This cap closes the rod end of an air cylinder, guides and seals its 20 mm rod, and houses the air port and end-of-stroke throttle. Measured outward from the barrel's end face, it enters the 50.04 mm bore by 8 mm with a 46.5 × 2 O-ring, meets the machine at 31 mm with a 40 d11 register and ends at 58 mm; it takes four M8 screws on a 46.5 mm square (heads 11.5 × 24.7), a 20 × 23 × 20 bush, a 20 × 30 × 10.7 snap-in rod seal, a 24 × 32 × 7 floating cushion seal, and a 24 mm spear reaching 23 mm. One side holds a G1/4 port and an M5 × 0.5 needle under an 8 mm toothed ring, switches pass the other three sides 26.5 mm from the axis, and the load is 15 bar plus a 1,963 N stop on a ring 29 to 37 mm across; 12,000 a year.

At 12,000 a year a die pays, so the cap is cast in A380, then turned, drilled and tapped. Coring 16.5 mm deep from the mounting face, and smaller cells from the barrel's side, keep the walls thin. The cells lie outside the ring that takes the stop load, except the one at the throttle's air hole, which cuts about 0.5 mm into its rim.

The register, the 30 mm seal housing and the bush seat are turned in one chucking, so the rod runs true to the machine. The 49.9 mm spigot is turned with the cap held on that register.

The 28 mm spear pocket ends at 24.2 mm, 1.2 mm beyond the spear. A 2 mm hole leads trapped air to the needle's chamber.

Screw heads sink into 12 mm bores 25 deep, with 6 mm of metal under them. The reliefs on three sides have floors 26.5 mm from the axis, so switches slide in. A notch in the nose lets a pick lift the rod seal.

The model, in CadQuery:

```python
"""Front cap."""

from math import cos, radians, sin, sqrt, tan
import cadquery as cq

SQUARE = 64  # E
PITCH = 46.5  # TG
REGISTER_D = 39.9  # B, 40 d11
NOSE_L = 27  # L2
PORT_D = 13.16
PORT_DEPTH = 15.4  # the 12 of full thread of ISO 1179-1, and the tap's lead
CAP_L = 31
DRAFT, CORE_DRAFT = 1, 1.5
BOSS_R = (SQUARE - PITCH) / 2
RELIEF = 26.5  # from the axis to the floor of the reliefs
FLANK_ANGLE = 38  # from the floor up to a corner boss
NOTCH_IN, NOTCH_OUT = 7.2, 14.2  # the notches at the ends of the switch slots; they cut the foot of the flanks square, so that a switch slides in
SHOULDER_L, SHOULDER_ANGLE = 20, 37
RAMP_TOP, RAMP_FOOT = 12, 19.5
PAD_X, PAD_L, PAD_W, PAD_R = 32.3, 26, 40.6, 2
CORING_X, CORING_PORT_X, CORING_BOSS_R = 23.7, 29.6, 9.3
CORING_DEPTH = 16.5
EJECTOR_R, EJECTOR_AT, EJECTOR_SUNK = 3.2, 13.4, 0.6
RIB_T, RIB_SUNK, PORT_RIB_Y = 1.8, 3.5, 3.2
HUB_R = 20.3
PORT_BOSS_R, NEEDLE_BOSS_R = 9.5, 6
REGISTER_L, NOSE_STEP, NOSE_ROOT_D, NOSE_TIP_D, NOSE_R = 11.7, 1, 37.6, 36.6, 2
PICK_W, PICK_R, PICK_DEPTH = 6, 16.2, 4.5  # notch to lever the rod seal out
HEAD_BORE_D, HEAD_BORE_DEPTH, SCREW_HOLE_D = 12, 25, 8.4  # hole to ISO 273 fine
EDGE = 0.3
SPIGOT_D, SPIGOT_L, SPIGOT_LEAD = 49.9, 8, 0.8
RING_GROOVE_D, RING_GROOVE_W, RING_GROOVE_AT = 46.8, 2.65, 1.6
POCKET_D = 28
POCKET_LEAD = 0.5
CUSHION_GROOVE_D, CUSHION_GROOVE_W, CUSHION_WALL = 32, 7, 1.5  # housing of a floating 24 x 32 x 7 cushion seal
CELLS, CELL_R, CELL_L, CELL_W, CELL_DEPTH = 12, 20.4, 7.6, 3.4, 15  # cored into the spigot, outside the land that the bumper meets
VALVE_CELL, VALVE_CELL_R, VALVE_CELL_DEPTH = 30, 19.7, 12.5  # degrees round, radius and depth of the cell in which the bypass opens
SINK_AT, SINK_W, SINK_L, SINK_DEPTH, SINK_R = 28.2, 3.3, 9.6, 11, 1  # cored into the ramped blocks from the barrel's side
PAD_SINKS = [(-6.5, 21, 6.5), (15.5, 4, 5)]  # middle, length and depth of those under the pad
BUSH_OD = 23
BUSH_L = 20
ROD_HOLE_D, BUSH_SHOULDER = 21, 0.8
SEAL_BORE_D, SEAL_BORE_DEPTH, SEAL_LEAD, SEAL_LEAD_ANGLE = 30, 13, 2, 20  # catalogue housing of a 20 x 30 x 10.7 seal and wiper, type EU
BEAD_GROOVE_D, BEAD_R, BEAD_AT = 32, 1.1, 4
NOSE_TIP = CAP_L + NOSE_L
SEAL_FLOOR = NOSE_TIP - SEAL_BORE_DEPTH
BUSH_AT = SEAL_FLOOR - BUSH_L
FRONT_POCKET_TO = BUSH_AT - BUSH_SHOULDER
PORT_Y, PORT_Z, PORT_MOUTH_D = -7.5, 15.5, 13.5
PORT_DRILL_D, PORT_DRILL_DEPTH, THROAT_D, THROAT_DEPTH = 11.8, 17.5, 8, 26
NEEDLE_Y, NEEDLE_Z = 9.5, 9
RETAINER_D, RETAINER_DEPTH = 8, 2.3  # seat of a toothed retaining ring, 8 H7
RETAINER_GROOVE_D, RETAINER_GROOVE_W = 8.6, 1.1  # its teeth stand behind the shoulder of this groove
VALVE_BORE_D, VALVE_BORE_DEPTH, VALVE_MOUTH_D = 6, 8.8, 6.5
VALVE_THREAD_D = 5
VALVE_THREAD_DEPTH = 16.6
VALVE_DRILL_D, VALVE_DRILL_DEPTH = 4.5, 18
SEAT_D, SEAT_HOLE_DEPTH = 2.5, 24
BYPASS_D, BYPASS_X, BYPASS_Y = 2, 16.2, 11
DRILL_POINT = 140
LEAD_ANGLE = 30
SLOTTED = (0, 90, 180)  # top, far side and underside
FRONT = 1  # the caps are mirror images about the port face's middle line
CORNERS = [(i * PITCH / 2, j * PITCH / 2) for i, j in ((1, 1), (-1, 1), (-1, -1), (1, -1))]


def lean(length, angle=DRAFT):
    return length * tan(radians(angle))


def point_length(d):
    """Length of a drill's point."""
    return lean(d / 2, 90 - DRILL_POINT / 2)


def turned(*outline):
    """A solid of revolution about z, from its outline of (radius, z)."""
    return cq.Workplane("XZ").polyline(outline).close().revolve(360, (0, 0, 0), (0, 1, 0))


def lofted(*sections):
    """A ruled solid through sections of (z, sketch)."""
    sketches = [sketch.moved(cq.Location((0, 0, z))) for z, sketch in sections]
    return cq.Workplane().placeSketch(*sketches).loft(ruled=True)


def spun(solid, angle):
    """The solid, turned about the cap's axis."""
    return solid.rotate((0, 0, 0), (0, 0, 1), angle)


def from_pad(solid, y, z):
    """The solid, moved onto the pad of a cap; its z points into the metal."""
    return solid.rotate((0, 0, 0), (0, 1, 0), -90).translate((PAD_X, y, z))


def drafted(width, height, angle, r):
    """A trapezoid that stands on the x axis, its upper corners rounded."""
    return (
        cq.Sketch()
        .push([(0, height / 2)])
        .trapezoid(width, height, 90 - angle)
        .reset()
        .vertices(">Y")
        .fillet(r)
    )


def flank():
    """Where the flank of a relief touches the corner boss, and its height at the notch's wall."""
    a = radians(FLANK_ANGLE)
    x, y = PITCH / 2 - BOSS_R * sin(a), PITCH / 2 + BOSS_R * cos(a)
    return (x, y), y - (x - NOTCH_OUT) * tan(a)


def relief_outline():
    """The relief between two corner bosses; its floor is clear over the switch slots' whole width."""
    (x, y), foot = flank()
    clear = SQUARE / 2 + 1
    half = radians(FLANK_ANGLE / 2)
    mid_x, mid_y = PITCH / 2 - BOSS_R * sin(half), PITCH / 2 + BOSS_R * cos(half)
    return (
        cq.Workplane()
        .moveTo(-NOTCH_OUT, RELIEF)
        .lineTo(NOTCH_OUT, RELIEF)
        .lineTo(NOTCH_OUT, foot)
        .lineTo(x, y)
        .threePointArc((mid_x, mid_y), (PITCH / 2, SQUARE / 2))
        .lineTo(PITCH / 2, clear)
        .lineTo(-PITCH / 2, clear)
        .lineTo(-PITCH / 2, SQUARE / 2)
        .threePointArc((-mid_x, mid_y), (-x, y))
        .lineTo(-NOTCH_OUT, foot)
        .close()
        .val()
    )


def notched_square(notch):
    """The rounded square of a cap, less the notch in each slotted side."""
    square = cq.Sketch().rect(SQUARE, SQUARE).vertices().fillet(BOSS_R).reset()
    for a in SLOTTED:
        square = square.face(notch, angle=a, mode="s")
    return square.clean()


def cap_shell():
    """The outside of a cap: four bosses, three reliefs with their shoulders and ramps, and the pad."""
    (x, y), _ = flank()
    # Shoulders beside the notches, bevelled down to the flanks
    notch = cq.Workplane().center(0, SQUARE / 2).rect(2 * NOTCH_OUT, 2 * (SQUARE / 2 - RELIEF + 1)).val()
    shell = cq.Workplane().placeSketch(notched_square(notch)).extrude(SHOULDER_L, taper=DRAFT)
    for way in (1, -1):
        outward = cq.Vector(-way * sin(radians(FLANK_ANGLE)), cos(radians(FLANK_ANGLE)), 0)
        root = cq.Vector(way * x, y, SHOULDER_L) - outward * (lean(SHOULDER_L) + EDGE)
        bevel = (
            cq.Workplane(cq.Plane(root, outward, outward.cross(cq.Vector(0, 0, 1))))
            .polyline([(0, 0), (BOSS_R, -BOSS_R / tan(radians(SHOULDER_ANGLE))), (BOSS_R, 0)])
            .close()
            .extrude(BOSS_R, both=True)
        )
        for a in SLOTTED:
            shell = shell.cut(spun(bevel, a))
    # Bosses and reliefs over the whole length
    shell = shell.union(cq.Workplane().placeSketch(notched_square(relief_outline())).extrude(CAP_L, taper=DRAFT))
    # A ramped block between each pair of notches
    buried = RELIEF - 2
    block = lofted(*[
        (z, cq.Sketch().push([(0, (buried + top) / 2)]).rect(2 * (NOTCH_IN - lean(z)), top - buried))
        for z, top in ((0, SQUARE / 2), (RAMP_TOP, SQUARE / 2 - lean(RAMP_TOP)), (RAMP_FOOT + 1, RELIEF - 1.1))
    ])
    for a in SLOTTED:
        shell = shell.union(spun(block, a))
    # Pad for the port and the needle
    pad = cq.Workplane("YZ", origin=(PAD_X, 0, 0)).placeSketch(drafted(PAD_W, PAD_L, DRAFT, PAD_R)).extrude(-2)
    return shell.union(pad)


def coring(hand):
    """The room that the die cores out of a mounting face, between hub, frame, bosses and ribs."""
    floor, spread = CAP_L - CORING_DEPTH, lean(CORING_DEPTH, CORE_DRAFT)
    ejector_x = CORING_X + EJECTOR_SUNK
    ejectors = [(x, way * y) for way in (1, -1) for x, y in ((EJECTOR_AT, ejector_x), (-EJECTOR_AT, ejector_x), (-ejector_x, EJECTOR_AT), (CORING_PORT_X, EJECTOR_AT))]
    room = lofted(*[
        (z, cq.Sketch().rect(CORING_PORT_X + CORING_X - 2 * less, 2 * (CORING_X - less)))
        for z, less in ((floor, spread), (CAP_L, 0))
    ]).translate(((CORING_PORT_X - CORING_X) / 2, 0, 0))
    for places, r in (([(0, 0)], HUB_R), (CORNERS, CORING_BOSS_R), (ejectors, EJECTOR_R)):
        room = room.cut(
            cq.Workplane(origin=(0, 0, floor))
            .pushPoints(places)
            .circle(r + spread)
            .extrude(CORING_DEPTH, taper=CORE_DRAFT)
        )
    rib_h = CORING_DEPTH - RIB_SUNK
    rib = (
        cq.Workplane("YZ", origin=(0, 0, floor))
        .placeSketch(drafted(RIB_T + 2 * lean(rib_h, CORE_DRAFT), rib_h, CORE_DRAFT, 0.45 * RIB_T))
        .extrude(SQUARE / 2)
    )
    for a in range(45, 360, 45):
        room = room.cut(spun(rib, a))
    room = room.cut(rib.translate((0, hand * PORT_RIB_Y, 0)))
    for y, z, r in ((hand * PORT_Y, PORT_Z, PORT_BOSS_R), (hand * NEEDLE_Y, NEEDLE_Z, NEEDLE_BOSS_R)):
        room = room.cut(
            cq.Workplane("YZ")
            .moveTo(y - r, 0)
            .lineTo(y + r, 0)
            .lineTo(y + r, z)
            .threePointArc((y, z + r), (y - r, z))
            .close()
            .extrude(SQUARE / 2)
        )
    return room


def cell(depth):
    """A slot across the x axis, cored to the given depth."""
    return lofted(*[
        (z, cq.Sketch().slot(CELL_L - CELL_W, CELL_W - 2 * lean(z, CORE_DRAFT), angle=90))
        for z in (0, depth)
    ])


def sink(length, depth):
    """A rounded slot along the x axis, cored to the given depth."""
    return lofted(*[
        (z, cq.Sketch()
            .rect(length - 2 * lean(z, CORE_DRAFT), SINK_W - 2 * lean(z, CORE_DRAFT))
            .vertices()
            .fillet(SINK_R - lean(z, CORE_DRAFT)))
        for z in (0, depth)
    ])


def inner_coring(hand):
    """The rooms that the die cores out from the barrel's side, so that no wall is thick."""
    rooms = cq.Workplane()
    for i in range(CELLS):
        r, depth = (CELL_R, CELL_DEPTH) if i else (VALVE_CELL_R, VALVE_CELL_DEPTH)
        rooms = rooms.add(spun(cell(depth).translate((r, 0, -SPIGOT_L)), hand * VALVE_CELL + i * 360 / CELLS))
    for a in SLOTTED:
        rooms = rooms.add(spun(sink(SINK_L, SINK_DEPTH).translate((0, SINK_AT, 0)), a))
    for y, length, depth in PAD_SINKS:
        rooms = rooms.add(spun(sink(length, depth), 90).translate((SINK_AT, hand * y, 0)))
    return rooms


def spigot_outline():
    """The spigot that enters the barrel, with its O-ring groove, as (radius, z) from the root."""
    r, far = SPIGOT_D / 2, -RING_GROOVE_AT - RING_GROOVE_W
    return [(r, 0), (r, -RING_GROOVE_AT), (RING_GROOVE_D / 2, -RING_GROOVE_AT), (RING_GROOVE_D / 2, far), (r, far),
            (r, SPIGOT_LEAD - SPIGOT_L), (r - lean(SPIGOT_LEAD, LEAD_ANGLE), -SPIGOT_L)]


def pocket_outline(depth):
    """The pocket that takes a spear, with the groove of its cushion seal."""
    r, near = POCKET_D / 2, CUSHION_WALL - SPIGOT_L
    return [(r + POCKET_LEAD, -SPIGOT_L), (r, POCKET_LEAD - SPIGOT_L), (r, near), (CUSHION_GROOVE_D / 2, near),
            (CUSHION_GROOVE_D / 2, near + CUSHION_GROOVE_W), (r, near + CUSHION_GROOVE_W), (r, depth)]


def cap_body(hand):
    """What both caps have: shell, coring, spigot, screw holes, port and cushion valve."""
    cap = (
        cap_shell()
        .cut(coring(hand))
        .union(turned((0, 0), *spigot_outline(), (0, -SPIGOT_L)))
        .cut(inner_coring(hand))
        .copyWorkplane(cq.Workplane(origin=(0, 0, CAP_L)))
        .pushPoints(CORNERS)
        .cboreHole(SCREW_HOLE_D, HEAD_BORE_D, HEAD_BORE_DEPTH)
    )
    # G1/4 port and its throat into the pocket
    port = turned((0, 0), (PORT_MOUTH_D / 2, 0), (PORT_D / 2, (PORT_MOUTH_D - PORT_D) / 2), (PORT_D / 2, PORT_DEPTH),
                  (PORT_DRILL_D / 2, PORT_DEPTH), (PORT_DRILL_D / 2, PORT_DRILL_DEPTH),
                  (THROAT_D / 2, PORT_DRILL_DEPTH), (THROAT_D / 2, THROAT_DEPTH),
                  (0, THROAT_DEPTH + point_length(THROAT_D)))
    cap = cap.cut(from_pad(port, hand * PORT_Y, PORT_Z))
    # Cushion valve: retainer seat with its groove, seal bore with its lead-in, thread, chamber, and the seat's hole into the pocket
    valve = turned((0, 0), (RETAINER_D / 2 + EDGE / 2, 0), (RETAINER_D / 2, EDGE / 2), (RETAINER_D / 2, RETAINER_DEPTH - RETAINER_GROOVE_W),
                   (RETAINER_GROOVE_D / 2, RETAINER_DEPTH - RETAINER_GROOVE_W), (RETAINER_GROOVE_D / 2, RETAINER_DEPTH), (VALVE_MOUTH_D / 2, RETAINER_DEPTH),
                   (VALVE_BORE_D / 2, RETAINER_DEPTH + lean((VALVE_MOUTH_D - VALVE_BORE_D) / 2, 90 - LEAD_ANGLE)), (VALVE_BORE_D / 2, VALVE_BORE_DEPTH), (VALVE_THREAD_D / 2, VALVE_BORE_DEPTH),
                   (VALVE_THREAD_D / 2, VALVE_THREAD_DEPTH), (VALVE_DRILL_D / 2, VALVE_THREAD_DEPTH), (VALVE_DRILL_D / 2, VALVE_DRILL_DEPTH),
                   (SEAT_D / 2, VALVE_DRILL_DEPTH), (SEAT_D / 2, SEAT_HOLE_DEPTH), (0, SEAT_HOLE_DEPTH + point_length(SEAT_D)))
    cap = cap.cut(from_pad(valve, hand * NEEDLE_Y, NEEDLE_Z))
    # Bypass from its cell to the valve's chamber
    bypass = cq.Workplane(origin=(BYPASS_X, hand * BYPASS_Y, -SPIGOT_L)).circle(BYPASS_D / 2).extrude(SPIGOT_L + NEEDLE_Z)
    return cap.cut(bypass)


def nose(foot):
    """The nose of the front cap, standing on the given outline."""
    tip = NOSE_TIP
    part = (
        turned((0, CAP_L), *foot, (NOSE_ROOT_D / 2, CAP_L + REGISTER_L + NOSE_STEP), (NOSE_TIP_D / 2, tip), (0, tip))
        .faces(">Z")
        .edges()
        .fillet(NOSE_R)
    )
    pick = lofted(*[
        (z, cq.Sketch().circle(PICK_R - less).push([(SQUARE / 2, 0)]).rect(SQUARE, PICK_W - 2 * less, mode="i"))
        for z, less in ((tip - PICK_DEPTH, lean(PICK_DEPTH, 2 * CORE_DRAFT)), (tip, 0))
    ])
    return part.cut(pick)


def bead_outline():
    """The rod seal's bead as (radius, depth from the nose's tip): its front edge, its crest, and both ends of the ramp behind it."""
    r, bore, centre = BEAD_R, SEAL_BORE_D / 2, BEAD_GROOVE_D / 2 - BEAD_R
    ramp = (centre + r * cos(radians(LEAD_ANGLE)), BEAD_AT + r * sin(radians(LEAD_ANGLE)))
    return [(bore, BEAD_AT - sqrt(r**2 - (bore - centre)**2)), (centre + r, BEAD_AT), ramp, (bore, ramp[1] + lean(ramp[0] - bore, 90 - LEAD_ANGLE))]


def bead():
    """The ring that holds the rod seal: round in front, with a ramp over which the lip climbs on its way in."""
    front, crest, ramp, back = bead_outline()
    return (
        cq.Workplane("XZ")
        .moveTo(*front)
        .threePointArc(crest, ramp)
        .lineTo(*back)
        .close()
        .revolve(360, (0, 0, 0), (0, 1, 0))
    )


def nose_bore_outline():
    """Lead-in and housing of the rod seal, bush seat (23 H7) and rod hole, as (radius, z) from the tip."""
    seal, bush = SEAL_BORE_D / 2, BUSH_OD / 2
    return [(seal + lean(SEAL_LEAD, SEAL_LEAD_ANGLE), NOSE_TIP), (seal, NOSE_TIP - SEAL_LEAD), (seal, SEAL_FLOOR), (bush + POCKET_LEAD, SEAL_FLOOR),
            (bush, SEAL_FLOOR - POCKET_LEAD), (bush, BUSH_AT), (ROD_HOLE_D / 2, BUSH_AT)]


def make_front_cap():
    cap = cap_body(FRONT).union(nose([(REGISTER_D / 2, CAP_L), (REGISTER_D / 2, CAP_L + REGISTER_L)]))
    # The spear's pocket from one side; seal housing and bush seat from the other, on one axis with the register
    cap = cap.cut(turned((0, -SPIGOT_L), *pocket_outline(FRONT_POCKET_TO), (ROD_HOLE_D / 2, FRONT_POCKET_TO), *reversed(nose_bore_outline()), (0, NOSE_TIP)))
    return cap.cut(bead().rotate((0, 0, 0), (1, 0, 0), 180).translate((0, 0, NOSE_TIP)))


result = make_front_cap()
```
